This piece links one robot section to the servo of the next, holding it on both sides while it swings ±80°. Datum: centre of the mounting face, z toward the servo; the servo's axis runs along x at z = 47.5.

- Mounting face: four M3 screws on a 16 mm square, round a pilot 16 × 8.4 mm and 1.4 mm high.
- Drive side: a hub with its face at x = −24, a 9.97 mm spigot and eight M2 screws on a 16 mm circle.
- Other side: a bearing with a 10 mm outer ring, which must slide by hand; its flange's inner face is at x = 24.4.
- The servo with its screws fills x = −20.9 to 20.9.
- A cable plug, 22.8 × 7.5 mm, must pass through the bearing side.
- It enters an opening 62 mm across with flats 39 mm apart.

Loads: 3 N m about the axis, or 62 N at either support in any direction across it. Dusty. 140 a year.

A U cut and bent from 2 mm aluminium 5052-H32 needs no press tool of its own, and its inner bend radius equals the sheet. Bending can't hold the two seats in line, so one pass drills and reams both to 10.01 mm afterwards. A 0.3 mm chamfer leads the bearing in.

The outer faces stand at x = −26 and +24. That seats the drive arm on the hub and leaves 0.4 mm under the bearing's flange, so only the hub locates the bracket sideways. On the bearing side the arm clears the servo's screws by 1.1 mm.

Arms are 28 mm wide with 12 mm tip radii. A 16 × 25 mm window passes the plug and leaves a 6 mm strip on each side. Pushed sideways by 62 N, each strip bends to 31 × 12.5 / 12 = 32 MPa. The base is loaded harder: 3 N m in the drive arm twists its 28 × 2 mm section to 3 × 3,000 / (28 × 2²) = 80 MPa in shear, against about 110 MPa at yield.

The model, in CadQuery:

```python
"""Joint bracket. Base on z = 0, arms along +z: the horn's at -x, the idler's at +x."""

import math
import cadquery as cq

BEHIND = 36
WEB_FRONT, WEB = 14, 2.5
WEB_BACK = WEB_FRONT - WEB
BOLTS, M3_CLEAR = 16, 3.4
PILOT_HOLE = (16.4, 8.8, 2.2)
HORN_PCD = 16
HORN_HOLES = 8
M2_CLEAR = 2.2
SHEET = 2
HORN_ARM, IDLER_ARM = 26, 24  # the arms' outer faces from x = 0; the idler arm is set in to leave the cable room outside it
ARM_W, ARM_R, ARM_STRAIGHT, ARM_REACH = 28, 12, 34, BEHIND + WEB_BACK
ARM_WINDOW, ARM_WINDOW_AT = (16, 25, 4), 21.5  # in the idler arm, for the cable and its plug; from the axis
SEAT_D = 10.01  # 10 H7, both arms in line: the hub's spigot and the bearing's outer ring slide in by hand
LEAD_IN = 0.3
BRACKET_W, BRACKET_MID = HORN_ARM + IDLER_ARM, (IDLER_ARM - HORN_ARM) / 2


def rounded_rect(width, height, radius):
    return cq.Sketch().rect(width, height).vertices().fillet(radius)


def link_face(bolt_d, depth, window=PILOT_HOLE):
    """The holes of a link face."""
    pilot = cq.Workplane("XY").placeSketch(rounded_rect(*window)).extrude(depth)
    bolts = cq.Workplane("XY").rarray(BOLTS, BOLTS, 2, 2).circle(bolt_d / 2).extrude(depth)
    return pilot.union(bolts)


def channel(width, height, thickness, length):
    """Sheet U with its base on z = 0 and its legs upward."""
    outer = (
        cq.Workplane("XY")
        .box(width, length, height, centered=(True, True, False))
        .edges("|Y and <Z")
        .fillet(2 * thickness)
    )
    inner = (
        cq.Workplane("XY", origin=(0, 0, thickness))
        .box(width - 2 * thickness, length, height, centered=(True, True, False))
        .edges("|Y and <Z")
        .fillet(thickness)
    )
    return outer.cut(inner)


def arm_outline():
    """An arm of the joint bracket before its holes are drilled: y across, z from the base's outer face."""
    drop = ARM_REACH - ARM_STRAIGHT
    lean = math.acos(ARM_R / math.hypot(ARM_W / 2, drop)) - math.atan2(drop, ARM_W / 2)
    tip_x, tip_y = ARM_R * math.cos(lean), ARM_REACH + ARM_R * math.sin(lean)
    return (
        cq.Workplane("YZ")
        .moveTo(-ARM_W / 2, 0)
        .lineTo(ARM_W / 2, 0)
        .lineTo(ARM_W / 2, ARM_STRAIGHT)
        .lineTo(tip_x, tip_y)
        .threePointArc((0, ARM_REACH + ARM_R), (-tip_x, tip_y))
        .lineTo(-ARM_W / 2, ARM_STRAIGHT)
        .close()
    )


arm_window = (
    cq.Workplane("YZ", origin=(0, 0, ARM_REACH - ARM_WINDOW_AT))
    .placeSketch(rounded_rect(*ARM_WINDOW))
    .extrude(IDLER_ARM)
)
horn_holes = (
    cq.Workplane("YZ", origin=(0, 0, ARM_REACH))
    .polarArray(HORN_PCD / 2, 0, 360, HORN_HOLES)
    .circle(M2_CLEAR / 2)
    .extrude(-HORN_ARM)
)

bracket = (
    channel(BRACKET_W, ARM_REACH + ARM_R + 1, SHEET, ARM_W)
    .translate((BRACKET_MID, 0, 0))
    .intersect(arm_outline().extrude(HORN_ARM, both=True))
    .cut(arm_window)
    .copyWorkplane(cq.Workplane("YZ", origin=(IDLER_ARM, 0, 0)))
    .pushPoints([(0, ARM_REACH)])
    .cskHole(SEAT_D, SEAT_D + 2 * LEAD_IN, 90)
    .cut(horn_holes)
    .cut(link_face(M3_CLEAR, SHEET))
)

result = bracket
```
